Design the right half of a fuse pole's insulating housing. The pole is 36 mm wide, split at its middle, 117 tall. Positions are mm forward of the rail's face / up from the lower end.

- TH35 rail: centred at 73 up. Cover-plate window: 46 high, same centre.
- Rail latch, in the middle pole: 3.2 thick, slides just behind the rail's face and reaches 16.2 right of the seam. Its head, from 52.5 up, reaches 4.8 behind that face and drops 3.5.
- Panel, in place of the rail: M4 screws at 101 and 4.7 up.
- Fuse carrier: 28.6 wide, 8 mm stubs at 37/46.5, swings 50°. Shut, its detent bump is 33.5 straight behind the pivot, and reaches 9 to each side of the seam. Its stop collar, set out along the leaning fuse, is 28 behind the pivot and 8.5 to 11.5 below.
- Fuse: 22.2 x 58, foot 23 below the pivot, axis 15.5 behind the pivot, leaning 20° forward. Clip backs 17.5 from it, with 0.8 mm springs behind them, centred 29 above (rear) and 19.3 below (front).
- Terminals: M5 screws 8.5 from each end, the lower 4 mm left of the seam; cages 14.4 wide; copper tails 10 x 3, rear faces at 15.3. Wires need 12 x 10.3.
- Left half: 2.3 mm rivets arrive at 38.7/27.6, 12.5/23.4, 11.5/93, 39/99 and -1.7/4.7.
- Next pole: 5 x 2 connectors at 36.5/93.5, 36.5/22.4 and, upright, 3.5/54.

Screws are tightened to 3 N m. 690 V inside, fingers outside. 120,000 a year.

Everything inside is laid in from the seam, so I mould this half along the pole's width. Pockets, ribs and bosses then all draw one way, with 0.5° of draft and 1.6 mm walls. Glass-filled flame-retardant PBT insulates and holds its size in damp air.

Ribs standing on the side wall locate the clips and bars. The terminal pockets fit closely round the cages, so the housing stops them turning at 3 N m. The carrier's stub runs in an 8.3 mm hole, 3.5 mm long, thickened by a hub on the inside.

At 690 V a plain butt seam is too short a path to the outside. Lips 1.2 mm thick therefore lap 7.2 mm into the other half beside the terminals and the lower clip, and 4.5 mm spigots sheathe the rivets. The rivet holes are blind, which leaves no metal on the outer face. The lower screw lies beyond the seam, so a tongue reaches 4 mm across to form half of its driver hole.

The model, in build123d:

```python
"""Shell: the right half. The cover is the left one.

Drawn from the side, as (y, z): y = 0 is the rail's face and forward is negative; z counts up from the lower end.
These lie on the model's X and Y, and its Z counts to the right from the seam.
"""

from functools import cache
from build123d import *

PITCH, HEIGHT, WALL, DRAFT, PLAY = 36, 117, 1.6, 0.5, 0.2
HALF = PITCH / 2
ROOM = HALF - WALL
FRONT, NOSE, BROW, FOOT = -43, -55, -65, 5
BOTTOM, SHOULDER, RAIL_Z = 19.3, 96.5, 73
NOSE_LOW, NOSE_TOP = RAIL_Z - 22.5, RAIL_Z + 22.5  # DIN 43880 nose, 45 high
RAIL_LOW, RAIL_TOP = RAIL_Z - 17.7, RAIL_Z + 17.7  # IEC 60715 TH35 rail, recess 35.4
LIP_SLOT, LIP_GRIP = 1.6, 2.3  # room for lips of 1 and 1.5, and how far the hook reaches behind them
FOOT_LOW, HOOK_TOP, CHEEK_BEND, BROW_LOW = 26.5, 98.5, 76.5, 88.5
CHEEK_R, EDGE_R, CORNER_R = 16, 2, 0.5
CASE = [(0, SHOULDER), (FRONT + 1, SHOULDER), (FRONT, NOSE_TOP), (BROW, NOSE_TOP, EDGE_R), (BROW, BROW_LOW),
        (NOSE, CHEEK_BEND, CHEEK_R), (NOSE, NOSE_LOW), (FRONT, NOSE_LOW), (FRONT, BOTTOM)]
CASE_HEEL = {1: [(-13, BOTTOM), (0, 24.5)], -1: [(0, BOTTOM)]}  # 1: the shell, -1: the cover
FOOT_TOP = [(0, RAIL_LOW), (FOOT - 1.5, RAIL_LOW), (FOOT, RAIL_LOW - 1.5)]
FOOT_HEEL = {1: [(FOOT, FOOT_LOW), CASE_HEEL[1][1]], -1: [(FOOT, 47), (0, 40)]}
HOOK = [(-2, SHOULDER - 1), (0, RAIL_TOP), (LIP_SLOT, RAIL_TOP), (LIP_SLOT + 0.4, RAIL_TOP - LIP_GRIP),
        (FOOT, RAIL_TOP - LIP_GRIP, 0.8), (FOOT, HOOK_TOP), (-2, HOOK_TOP)]
TOWER_HALF, LOWER_SHIFT, SCREW_IN, DRIVER_D, TONGUE = 9, -4, 8.5, 7, 11
TOWERS = ((HEIGHT, 1, 0, SHOULDER - 3), (0, -1, LOWER_SHIFT, FOOT_LOW + 1))  # end, way out, x, root
ENTRY, ENTRY_HALF = (-15.3, -5), 6  # for wire of 4 to 50 mm2: IEC 60947-1 gauge B9, 10 across
HOOD_H, HOOD_HALF = 2.3, 6.5
HOOD = [(-26.5, -0.5), (-25, HOOD_H, 2.5), (-21, HOOD_H), (-21.5, -0.5)]
NUB_Y, NUB_R, NUB_HALF = -22.5, 1, 8
VENT_W, VENT_DEEP = 1.4, 2
NOSE_VENTS, NOSE_VENT_FROM = (-60, -56, -52), 5
GROOVES, GROOVE_FROM, GROOVE_DEEP = (-39, -35.5, -32), 2, 1
GUSSETS, GUSSET_R, RIB = {1: (-28, -18.5, -9), -1: (-35.5,)}, 5, 1.2
LUG_T, LUG_TOP, LUG_BRACE, LUG_SLOT, LUG_SLOT_FROM = 2, 107, 9, 4.5, 11
FORK_Z, FORK_H, FORK_TIP = 4.7, 8, 13
SLOTS = ((-36.5, 93.5, 0), (-36.5, 22.4, 0), (-3.5, 54, 90))  # for the pole connectors: y, z, turn
SLOT, SLOT_RECESS, RECESS_DEEP, SLOT_DEEP = (5, 2), (8, 2.8), 0.8, 6.5
DIMPLE, DIMPLE_D = (-5.2, 30.7), 5
SILL, SILL_H, SILL_REACH, LINTEL = 49, 4, 13.5, 89.3  # edges of the carrier's mouth
PRY_Z, PRY_NOTCH = 47.7, (0.9, 3, 2.5)
SEAM_LIP, SEAM_LAP, SEAM_PLAY, FRONT_LIP = 1.2, 7.2, 0.1, (27.6, 42)  # the shell laps the cover beside live metal, for 10 of creepage
RIVET_D = 2.3
HEAD_BORE_R = 2.25
BOSS_R = 3.2
RIVET_L, SHORT_RIVET_L, RIVET_GRIP, RIVET_BITE = 22, 14, 6.5, 0.02
KNURL_D = 2.4  # over the teeth on the rivet's tip
SPIGOT_R, SPIGOT_L = 2.25, 9.5
BODY_RIVETS, TOP_RIVET, FORK_RIVET = ((-38.7, 27.6), (-12.5, 23.4), (-11.5, 93)), (-39, 99), (1.7, FORK_Z)
SHORT_RIVETS = (TOP_RIVET, FORK_RIVET)
RIVETS = {at: SHORT_RIVET_L if at in SHORT_RIVETS else RIVET_L for at in BODY_RIVETS + SHORT_RIVETS}
RIVET_SEATS = {**{at: 15.5 for at in BODY_RIVETS}, TOP_RIVET: 8.4, FORK_RIVET: 10}  # depth of each head
PIVOT = (-37, 46.5)
STUB_R = 4
TILT, SWING = 20, 50
CARRIER_HALF = 14.3
FUSE_D = 22.2
FUSE_L = 58
FUSE_U, FUSE_LOW = 15.5, -23
FUSE_R = FUSE_D / 2
CRADLE_R = 13
COLLAR, COLLAR_U, COLLAR_FROM = (-11.5, -8.5), 28, 10.7  # stops the open carrier
PEG_AT = 36
PEG_R = 2
PEG_TURN = 3.3
PEG_FROM = 6.5
END_PLAY, RAMP_ANGLE, GUIDE_Z, GUIDE_FROM = 1, 40, 91.1, -44  # guide over the fuse
TAIL_T = 3
TAIL_W = 10
TAIL_IN = 3.5
TAIL_Y = ENTRY[0] - TAIL_T  # flush with the entry, so that a stiff wire lies flat on the tail
CLIP_T = 1.2
CLIP_W = 12
REACH = CRADLE_R + 0.3 + TAIL_T + CLIP_T  # from the fuse's axis to a clip's back
UPPER_AT, LOWER_AT = 29, -19.3  # along the fuse
SPRING_T = 0.8
CAGE_T = 2
CAGE_L = 10
HEM_W = 8
CAGE_FLOOR = ENTRY[1] + 0.1
SCREW_L = 18
SCREW_HEAD = (9.5, 3.7)
CAGE_BACK, END_WALL = CAGE_FLOOR + CAGE_T, TAIL_IN - PLAY
LATCH_T = 3.2
LATCH_X = (-7.3, ROOM - PLAY)
LATCH_TRAVEL = 3.5
LATCH_HEAD = 52.5
COIL_SEAT = (32, 34)
COIL_D = 3.2
COIL_X = -5.6
CHANNEL = LATCH_T + 2 * PLAY
LEANING = Pos(*PIVOT) * Rot(0, 0, TILT)


def leaning(u, w, swing=0):
    """A point of the carrier as (y, z)."""
    at = (LEANING * Rot(0, 0, swing) * Pos(u, w)).position
    return at.X, at.Y


def outline(points, mode=Mode.ADD):
    """Adds a polygon to the sketch; a third number rounds that corner."""
    with BuildSketch() as shape:
        Polygon(*[p[:2] for p in points], align=None)
        for *corner, radius in (p for p in points if len(p) == 3):
            fillet(shape.vertices().sort_by_distance(corner)[0], radius)
    return add(shape.sketch, mode=mode)


def bar(x0, x1, y0, y1, mode=Mode.ADD):
    return outline([(x0, y0), (x1, y0), (x1, y1), (x0, y1)], mode)


def drafted(sketch, start, end, lean=DRAFT, plane=Plane.XY, mode=Mode.ADD):
    """Extrudes the sketch from start, where it has its size, to end; it narrows on the way, or widens if lean is negative."""
    way = Vector(0, 0, end - start)
    prisms = [Solid.extrude(face, way) for face in sketch.faces()]
    prisms = [p.draft([f for f in p.faces() if abs(f.normal_at().Z) < 0.5], Plane((0, 0, 0), z_dir=way), lean) for p in prisms]
    return add([plane.offset(start) * p for p in prisms], mode=mode)


@cache
def half_outside(side):
    """A housing half before it is hollowed: the shell (1) or the cover (-1)."""
    with BuildPart() as half:
        with BuildSketch(mode=Mode.PRIVATE) as body:
            outline(CASE + CASE_HEEL[side])
            outline(FOOT_TOP + FOOT_HEEL[side])
            outline(HOOK)
            bar(-LUG_T, 0, SHOULDER, LUG_TOP)
            bar(-LUG_BRACE, 0, LUG_TOP - WALL, LUG_TOP)
        drafted(body, 0, HALF)
        # Upper forked lug: its brace and slot
        with BuildSketch(Plane.XZ.offset(-LUG_TOP)):
            outline([(-LUG_BRACE, TOWER_HALF), (PLAY - LUG_T, HALF + 0.5), (-LUG_BRACE, HALF + 0.5)])
        extrude(amount=WALL, mode=Mode.SUBTRACT)
        fork_slot(HOOK_TOP + 0.3 + LUG_SLOT / 2, LUG_SLOT_FROM)
        if side > 0:
            with BuildSketch(mode=Mode.PRIVATE) as fork:
                bar(-1, FOOT, FORK_Z - FORK_H / 2, FORK_Z + FORK_H / 2)
            drafted(fork, 0, FORK_TIP)
            fork_slot(FORK_Z, TOWER_HALF + LOWER_SHIFT + 0.5)
            with BuildSketch(mode=Mode.PRIVATE) as notch, Locations((FRONT, PRY_Z)):
                Rectangle(2 * PRY_NOTCH[0], PRY_NOTCH[1])
            drafted(notch, HALF, HALF - PRY_NOTCH[2], mode=Mode.SUBTRACT)
        else:
            with BuildSketch(mode=Mode.PRIVATE) as latch_box:
                outline([(-1, RAIL_LOW), *FOOT_TOP[1:], *FOOT_HEEL[1], (-1, FOOT_LOW)])
            drafted(latch_box, 0, WALL - LATCH_X[0])
        for end, way, x, root in TOWERS:
            middle = side * x
            flank, base = middle + TOWER_HALF, SHOULDER if way > 0 else BOTTOM
            if side > 0 or way > 0:
                for y in GUSSETS[way]:
                    add(Pos(y, base - way * PLAY, flank) * Rot(0, 0, 90 - 90 * way) * gusset())
            with BuildSketch(mode=Mode.PRIVATE) as tower:
                outline([(FRONT, root), (FRONT, end, EDGE_R), (0, end), (0, root)])
                if way < 0:
                    with Locations(FORK_RIVET):
                        Circle(FOOT - FORK_RIVET[0])
            drafted(tower, 0, flank)
            with BuildSketch(mode=Mode.PRIVATE) as hood:
                outline([(y, end + way * up, *radius) for y, up, *radius in HOOD])
            drafted(hood, 0, middle + HOOD_HALF)
            with BuildSketch(mode=Mode.PRIVATE) as nub, Locations((NUB_Y, end)):
                Circle(NUB_R)
            drafted(nub, 0, middle + NUB_HALF)
            with BuildSketch(mode=Mode.PRIVATE) as grooves, Locations([(y, end) for y in GROOVES]):
                Rectangle(VENT_W, 2 * GROOVE_DEEP)
            drafted(grooves, flank, max(middle + GROOVE_FROM, RIB), mode=Mode.SUBTRACT)
        with BuildSketch(mode=Mode.PRIVATE) as boss:
            y, z = TOP_RIVET
            with Locations((y, z - BOSS_R)):
                SlotCenterToCenter(2 * BOSS_R, 2 * BOSS_R, rotation=90)
        drafted(boss, 0, HALF - 0.5 if side > 0 else TOWER_HALF + 0.5)
        with BuildSketch(mode=Mode.PRIVATE) as vents, Locations([(y, NOSE_TOP) for y in NOSE_VENTS]):
            Rectangle(VENT_W, 2 * VENT_DEEP)
        drafted(vents, HALF, NOSE_VENT_FROM, mode=Mode.SUBTRACT)
        for size, deep in ((SLOT, SLOT_DEEP), (SLOT_RECESS, RECESS_DEEP)):
            with BuildSketch(mode=Mode.PRIVATE) as slots, Locations([Location((y, z), turn) for y, z, turn in SLOTS]):
                Rectangle(*size)
            drafted(slots, HALF - deep, HALF, -DRAFT, mode=Mode.SUBTRACT)
        if side < 0:
            for at, seat in {**RIVET_SEATS, DIMPLE: HALF - 0.5}.items():
                with BuildSketch(mode=Mode.PRIVATE) as bore, Locations(at):
                    Circle(DIMPLE_D / 2 if at == DIMPLE else HEAD_BORE_R)
                drafted(bore, seat, HALF, -DRAFT, mode=Mode.SUBTRACT)
    return half.part


def fork_slot(z, depth):
    """Cuts the open slot of a lug, for an M4 screw."""
    with BuildSketch(Plane.YZ) as slot:
        r = LUG_SLOT / 2
        outline([(z - r - 0.1, HALF), (z - r, depth, r - 0.1), (z + r, depth, r - 0.1), (z + r + 0.1, HALF)])
    extrude(slot.sketch, FOOT, both=True, mode=Mode.SUBTRACT)


@cache
def gusset():
    with BuildPart() as rib:
        with BuildSketch(mode=Mode.PRIVATE) as root:
            bar(-RIB / 2, RIB / 2, -1, GUSSET_R - 0.5)
        drafted(root, -1, GUSSET_R - 0.5)
        with Locations((0, GUSSET_R + 0.3, GUSSET_R + 0.3)):
            Cylinder(GUSSET_R, 2 * RIB, rotation=(0, 90, 0), mode=Mode.SUBTRACT)
    return rib.part


def half_rooms(side):
    """The fuse chamber and the two terminal pockets of a half, less their ribs"""
    head_top = TAIL_Y - SCREW_L - SCREW_HEAD[1]
    with BuildPart() as rooms:
        with BuildSketch(mode=Mode.PRIVATE) as chamber:
            outline(CASE + CASE_HEEL[side])
            offset(amount=-WALL - CORNER_R, kind=Kind.INTERSECTION)
            offset(amount=CORNER_R)
        drafted(chamber, 0, ROOM)
        for end, way, x, root in TOWERS:
            middle, axis = side * x, end - way * SCREW_IN
            guide, keeper = axis - way * (CAGE_L / 2 + PLAY), way * (DRIVER_D / 2 + 0.1)
            with BuildSketch(mode=Mode.PRIVATE) as pocket:
                bar(FRONT + WALL, CAGE_BACK, root, end - way * END_WALL)
                bar(TAIL_Y - SCREW_L + 3, 0, guide, guide - way * WALL, Mode.SUBTRACT)  # guides the cage
                for z in ((axis + keeper, end), (axis - keeper, axis - keeper - way * RIB)):  # keep the screw's head
                    bar(FRONT, head_top, *z, Mode.SUBTRACT)
            drafted(pocket, 0, middle + TOWER_HALF - WALL)
            with BuildSketch(mode=Mode.PRIVATE) as tail_slot:
                bar(TAIL_Y - 0.15, ENTRY[0] + 0.15, root, axis)
            drafted(tail_slot, 0, middle + TAIL_W / 2 + PLAY)
            with BuildSketch(mode=Mode.PRIVATE) as hem_way:
                bar(TAIL_Y - SCREW_L, TAIL_Y, axis, guide - way * 2 * WALL)
            drafted(hem_way, 0, middle + HEM_W / 2 + 2 * PLAY)
        # Ribs and bosses stand on the side wall
        with BuildSketch(mode=Mode.PRIVATE) as ribs:
            with Locations(*BODY_RIVETS, TOP_RIVET):
                Circle(SPIGOT_R + SEAM_PLAY + RIB)
            with Locations(LEANING):
                back, front, low = FUSE_U + REACH + SPRING_T + PLAY, FUSE_U - REACH - SPRING_T - PLAY, UPPER_AT - CLIP_W / 2 - PLAY
                bar(back - 3, back + 17, low - WALL, low)  # shelf of the upper clip
                bar(back, back + 17, UPPER_AT - WALL, UPPER_AT)  # backs its spring
                bar(front - RIB, front, LOWER_AT - 8, LOWER_AT)  # backs the lower spring, and screens it from the connector's slot
                bar(front - 4, front, LOWER_AT - 1, LOWER_AT + 4)
            # The guide keeps the fuse down against the jaws' drag, and its end holds the upper bar back
            ramp = Vector(1, 0).rotate(Axis.Z, TILT - RAMP_ANGLE)
            rim = Vector(leaning(FUSE_U + FUSE_R - 1, FUSE_LOW + FUSE_L + END_PLAY - 1)) + ramp.rotate(Axis.Z, 90)
            knee, tip, face = rim.X + (GUIDE_Z - rim.Y) * ramp.X / ramp.Y, rim + ramp * 0.7, FUSE_U + CRADLE_R + 0.1
            outline([(GUIDE_FROM - 4, NOSE_TOP), (GUIDE_FROM, GUIDE_Z), (knee, GUIDE_Z), (tip.X, tip.Y),
                     *[leaning(face, UPPER_AT + CLIP_W / 2 + up) for up in (0.3, 2.3)],
                     (knee + 1, GUIDE_Z + 1.3), (GUIDE_FROM + 1, GUIDE_Z + 1.3), (GUIDE_FROM + 1, NOSE_TOP)])
            bar(rim.X - WALL, rim.X, rim.Y + 1, SHOULDER)
            y, z = BODY_RIVETS[1]
            bar(y - 12, y, z - 1.4, z)  # holds the lower bar down
            if side > 0:
                bar(FRONT, FRONT + WALL + SEAM_PLAY + SEAM_LIP, *FRONT_LIP)
        drafted(ribs, 0, ROOM, -DRAFT, mode=Mode.SUBTRACT)
        with BuildSketch(mode=Mode.PRIVATE) as stop:
            low, high = (leaning(COLLAR_U + 0.03, w, SWING) for w in COLLAR)
            outline([(0, low[1]), low, high, (high[0], high[1] + WALL), (0, high[1] + WALL)])
        drafted(stop, COLLAR_FROM, ROOM, -DRAFT, mode=Mode.SUBTRACT)
        with BuildSketch(mode=Mode.PRIVATE) as pegs, Locations([leaning(PEG_AT, 0, turn - TILT) for turn in (PEG_TURN, SWING - PEG_TURN)]):
            Circle(PEG_R)
        drafted(pegs, PEG_FROM, ROOM, -DRAFT, mode=Mode.SUBTRACT)
        with BuildSketch(mode=Mode.PRIVATE) as sleeves:
            with Locations([Location((y, z), turn) for y, z, turn in SLOTS]):
                Rectangle(SLOT[0] + 2 * RIB, SLOT[1] + 2 * RIB)
            outline([(FRONT, BOTTOM), leaning(front - RIB / 2, LOWER_AT - 8), leaning(front - RIB / 2, LOWER_AT), (FRONT, BODY_RIVETS[0][1])])
        drafted(sleeves, HALF - SLOT_DEEP, ROOM, -DRAFT, mode=Mode.SUBTRACT)
        with BuildSketch(mode=Mode.PRIVATE) as hub, Locations(PIVOT):
            Circle(STUB_R + WALL)
        drafted(hub, CARRIER_HALF + PLAY, ROOM, -DRAFT, mode=Mode.SUBTRACT)
    return rooms.part


side = 1

with BuildPart() as half:
    add(half_outside(side))
    add(half_rooms(side), mode=Mode.SUBTRACT)
    with BuildSketch(mode=Mode.PRIVATE) as mouth:
        outline([(PIVOT[0], SILL), (BROW - 1, SILL), (BROW - 1, LINTEL), (NOSE, LINTEL)])
    drafted(mouth, 0, CARRIER_HALF + PLAY, mode=Mode.SUBTRACT)
    with BuildSketch(mode=Mode.PRIVATE) as bearing, Locations(PIVOT):
        Circle(STUB_R + 0.15)
    drafted(bearing, CARRIER_HALF, HALF, mode=Mode.SUBTRACT)
    # The seam steps aside to the middle of the lower driver hole, and along the sill
    for z, high, reach in ((SCREW_IN, TONGUE, side * LOWER_SHIFT), (SILL - SILL_H / 2, SILL_H, side * SILL_REACH)):
        with BuildSketch(mode=Mode.PRIVATE) as tongue, Locations((FRONT + WALL / 2, z)):
            Rectangle(*[size + 3 * PLAY * (reach > 0) for size in (WALL, high)])
        drafted(tongue, 0, reach, mode=Mode.SUBTRACT if reach > 0 else Mode.ADD)
    with BuildSketch(mode=Mode.PRIVATE) as lips:
        front = FRONT + WALL + SEAM_PLAY
        bar(front, front + SEAM_LIP, *FRONT_LIP)
        for (end, way, *_), base in zip(TOWERS, (SHOULDER, BOTTOM)):
            bar(FRONT + WALL - PLAY, ENTRY[0], end - way * END_WALL, end - way * (END_WALL - SEAM_LIP))
            bar(CAGE_BACK, CAGE_BACK + SEAM_LIP, base - way * WALL, end - way * SEAM_LIP)
        if side < 0:
            offset(amount=SEAM_PLAY, kind=Kind.INTERSECTION)
    drafted(lips, 0, -SEAM_LAP if side > 0 else SEAM_LAP + PLAY, mode=Mode.ADD if side > 0 else Mode.SUBTRACT)
    for end, way, x, _ in TOWERS:
        with BuildSketch(mode=Mode.PRIVATE) as entry:
            bar(*ENTRY, end + way, end - way * SCREW_IN)
        drafted(entry, 0, side * x + ENTRY_HALF, mode=Mode.SUBTRACT)
        with Locations((FRONT, end - way * SCREW_IN, side * x)):
            Cylinder(DRIVER_D / 2, 3 * WALL, rotation=(0, 90, 0), mode=Mode.SUBTRACT)
    with BuildSketch(mode=Mode.PRIVATE) as latch_way:
        bar(0, CHANNEL, BOTTOM, RAIL_LOW + 1)
        bar(0, FOOT + 1, LATCH_HEAD - LATCH_TRAVEL - 0.1, RAIL_LOW + 1)
    drafted(latch_way, 0, abs(LATCH_X[side > 0]) + PLAY, mode=Mode.SUBTRACT)
    if side < 0:
        with BuildSketch(mode=Mode.PRIVATE) as coil_seat:
            bar(-PLAY, CHANNEL + PLAY, *COIL_SEAT)
        drafted(coil_seat, PLAY - LATCH_X[0], -COIL_X - COIL_D / 2)
    with BuildSketch(mode=Mode.PRIVATE) as coring:
        bar(0, FOOT - WALL, RAIL_TOP + RIB, HOOK_TOP - WALL)
        if side < 0:
            bar(0, CHANNEL - RIB, FOOT_HEEL[-1][0][1] - 1, RAIL_LOW - WALL)
    drafted(coring, 0, ROOM, mode=Mode.SUBTRACT)
    # Spigots locate the halves and sheathe the rivets at the seam, for 10 to 12 of creepage; the knurl passes them freely
    for at, length in RIVETS.items():
        tip, reach = length - RIVET_SEATS[at], min(SPIGOT_L, RIVET_SEATS[at] - WALL)
        with BuildSketch(mode=Mode.PRIVATE) as spigot, Locations(at):
            Circle(SPIGOT_R if side > 0 else SPIGOT_R + SEAM_PLAY)
        with BuildSketch(mode=Mode.PRIVATE) as clearance, Locations(at):
            Circle((KNURL_D + 0.1) / 2)
        if side > 0:
            drafted(spigot, 0, -reach)
            drafted(clearance, 0, -reach, -DRAFT, mode=Mode.SUBTRACT)
            with Locations((*at, tip / 2)):
                Cylinder((RIVET_D - RIVET_BITE) / 2, tip + 0.6, mode=Mode.SUBTRACT)
        else:
            drafted(spigot, 0, reach + PLAY, mode=Mode.SUBTRACT)
            drafted(clearance, ROOM, reach, -DRAFT, mode=Mode.SUBTRACT)
    if side > 0:
        with BuildSketch(mode=Mode.PRIVATE) as coring, Locations(*BODY_RIVETS, TOP_RIVET):
            Circle((RIVET_D - PLAY) / 2)
        drafted(coring, RIVET_GRIP - 1, ROOM - 1, 2 * DRAFT, mode=Mode.SUBTRACT)

result = half.part
```
